Please design the plate that closes the underside of a bench instrument and carries its feet. We need 1,500 a year.

Datum: centreline x 0, rear +y; z 0 is the plate's upper face, which meets eight screw bosses. Their 2.9 mm screws, with 5.5 mm heads, are at (±158, −190), (±120, −40), (±120, 86) and (±103, 205).

The housing's inner wall at this height has a front bowed at 1,003 mm radius, foremost at y −216, and a straight rear at y 219.3. Its sides curve inward at 2,858 mm radius, narrowest at x ±172.9, y 22. Its corners are rounded to 9 mm at the rear and 2 mm at the front. On the left a pocket bulges in to x −165 between y 102 and 150.

Four 20 mm rubber feet are stuck on below at (±140, −182) and (±122, 200). A leaning hand can put 100 N on one foot. Buffer splashes may reach the plate.

Every foot sits about 20 mm from a screw, so the plate only has to carry load over that short arm. Counting just a 20 mm wide strip, 100 N bends 2 mm sheet to about 150 MPa; 5052-H32 yields near 190 MPa. That settles the thickness without ribs or folds.

A flat aluminium blank with nothing but through features can be laser cut without any tooling, and powder coating protects it from splashes.

The outline follows the housing's inner wall with a 1 mm gap, so moulding spread doesn't jam it. A 52 mm wide notch clears the pocket. The screw holes are 4 mm for 2.9 mm screws, which leaves room for bosses that are slightly out of place, while the 5.5 mm heads still cover them.

The part in CadQuery (millimetres):

```python
"""Bottom cover. Its underside is at z 0 here, so the brief's z 0, the upper face, is at z 2."""

from math import radians, tan
import cadquery as cq

WALL = 3
RIM_Z = 4
FRONT_Y = -223
REAR_Y = 224.5
WAIST_X, WAIST_Y, WAIST_R, BOW_R = 181, 22, 2850, 1010
SIDE_LEAN, FRONT_LEAN, REAR_LEAN = 20, 16, 9
FRONT_CORNER_R = 5
REAR_CORNER_R = 12
PANEL_X, PANEL_Y = -168, 126
PANEL_W = 42
COVER_Z, COVER_T, COVER_GAP, COVER_HOLE = 16, 2, 1, 4
COVER_SCREWS = [(s * x, y) for x, y in ((158, -190), (120, -40), (120, 86), (103, 205)) for s in (-1, 1)]


def slope(angle):
    return tan(radians(angle))


def box_plate(x0, x1, y0, y1):
    return (
        cq.Workplane("XY")
        .center((x0 + x1) / 2, (y0 + y1) / 2)
        .rect(abs(x1 - x0), abs(y1 - y0))
        .extrude(COVER_T)
    )


def base_plate(z, inset=0):
    """A plate set in by inset from the outside of the housing's leaning walls, z above the bench: a bowed front, waisted sides and a straight back."""
    rise = z - RIM_Z
    waists = (
        cq.Workplane("XY", origin=(0, WAIST_Y, 0))
        .polarArray(WAIST_X + WAIST_R, 0, 360, 2)
        .circle(WAIST_R + rise * slope(SIDE_LEAN) + inset)
        .extrude(COVER_T)
    )
    return (
        cq.Workplane("XY", origin=(0, FRONT_Y + BOW_R, 0))
        .circle(BOW_R - rise * slope(FRONT_LEAN) - inset)
        .extrude(COVER_T)
        .intersect(box_plate(-200, 200, -240, REAR_Y - rise * slope(REAR_LEAN) - inset))
        .cut(waists)
        .edges("|Z").edges(">Y").fillet(REAR_CORNER_R - inset)
        .edges("|Z").edges("<Y").fillet(max(FRONT_CORNER_R - inset, 2))
    )


panel_notch = box_plate(
    -200, PANEL_X + WALL + COVER_GAP, PANEL_Y - PANEL_W / 2 - 5, PANEL_Y + PANEL_W / 2 + 5
).edges("|Z").fillet(2)

screw_holes = cq.Workplane("XY").pushPoints(COVER_SCREWS).circle(COVER_HOLE / 2).extrude(COVER_T)

result = base_plate(COVER_Z + COVER_T, WALL + COVER_GAP).cut(panel_notch).cut(screw_holes)
```
